A plug-in module gives off 1.5 W and must be cooled through a 27.5 x 9 opening in the 0.25 thick roof of its cage, in air that comes from the front at 1.5 m/s; the module's top may run 25 K above that air. The module slides in from the front with its top 0.65 below the roof's upper face, or 0.5 for the tallest, and drags on whatever it touches. Two spring bars, 1.8 wide, cross the roof 8.3 before and behind the opening's centre and press down with about 10 N in all, and upright guides stand 7.25 either side of the centreline. There is room for 8.3 mm above the roof, the mass should stay under 4 g, and 200,000 a year have to be cheap.

Air between roof and module would block the heat, so this sink rides on the module. Its boss, 27.1 x 8.6, hangs 1 below the base, and the module lifts it by 0.35 on a 2.2 long ramp. The boss has 0.2 of play in the opening, less than the 0.25 at the guides, so the opening locates it. Its rear face is upright for 0.6, so it still bears on the roof's edge when lifted by 0.5.

Fifty pins, 4.5 high, bring the surface to about 1,770 mm². At an assumed 50 W/m²K the sink runs 17 K above the air for 1.5 W. The dry joint under the boss's flat, 22.7 x 8.6, adds about 3 K at an assumed 3,000 W/m²K, so the module's top runs about 20 K above the air, of the 25 allowed. Both assumptions are to be tested. The pins stand in groups of three, four and three rows, with lanes of 3.3 for the spring bars.

Copper would weigh 10.5 g; aluminium weighs 3.2. Die casting in A380 gives all the pins in one shot, with 1 degree of draft and 0.3 root radii. The boss is then milled flat for contact, and the piece is nickel plated.

CAD program (CadQuery, mm):

```python
"""Heat sink. Fifty pins on a base, over a boss with a ramp at each end, as finished; for the casting, set stock to what the boss keeps for milling."""

from math import radians, tan
import cadquery as cq

T = 0.25
OPENING = (27.5, 9)  # in the roof
SINK_L = 38
SINK_W = 14
SINK_H = 6.5
BASE = 1
FIN, FIN_R, MIDDLE_PITCH, END_PITCH, END_FIRST = 1.4, 0.3, 4.25, 3.15, 11.1
GROOVE_W, GROOVE_PITCH = 1.6, 3
BOSS_H, RAMP, BOSS_HEEL = 1, 2.2, 0.6  # its heel bears on the opening's rear edge when it is lifted
BOSS_PLAY = 0.2
BOSS_L, BOSS_W = [size - 2 * BOSS_PLAY for size in OPENING]
DRAFT = 1  # the pins taper, to leave the die


def mirrored(half):
    """The points of a symmetric outline or path, from those on its +u side."""
    return half + [(-u, v) for u, v in reversed(half)]


stock = 0

top, depth, lean = SINK_H - BOSS_H, BOSS_H + stock, tan(radians(DRAFT))
taper = (top - BASE) * lean
rear, front = [[(way * (BOSS_L / 2 - RAMP * (depth - face) / (BOSS_H - face)), -depth), (way * (BOSS_L / 2 - face * lean), -face)]
               for way, face in ((1, BOSS_HEEL), (-1, T))]
side = [(BOSS_L / 2, 0), (SINK_L / 2, 0), (SINK_L / 2 - BASE * lean, BASE)]
for x in [END_FIRST + END_PITCH * i for i in (2, 1, 0)] + [MIDDLE_PITCH * i for i in (1.5, 0.5)]:
    x0, x1 = x - FIN / 2, x + FIN / 2
    side += [(x1, BASE), (x1 - taper, top), (x0 + taper, top), (x0, BASE)]
fins = (
    cq.Workplane("XZ")
    .polyline(rear + mirrored(side) + front[::-1])
    .close()
    .extrude(SINK_W, both=True)
    .edges("|Y")
    .filter(lambda e: e.Center().z > BASE / 2)
    .fillet(FIN_R)
)

# Grooves part the ten fins into pins; shoulders beside the boss rest on the roof
end = [(BOSS_W / 2 - depth * lean, -depth), (BOSS_W / 2, 0), (SINK_W / 2, 0), (SINK_W / 2 - top * lean, top)]
for y in [GROOVE_PITCH * i for i in (1.5, 0.5)]:
    y0, y1 = y - GROOVE_W / 2, y + GROOVE_W / 2
    end += [(y1 + taper, top), (y1, BASE), (y0, BASE), (y0 - taper, top)]
ridges = (
    cq.Workplane("YZ")
    .polyline(mirrored(end))
    .close()
    .extrude(SINK_L, both=True)
    .edges("|X")
    .filter(lambda e: BASE / 2 < e.Center().z < top / 2)
    .fillet(FIN_R)
)

result = fins.intersect(ridges)
```
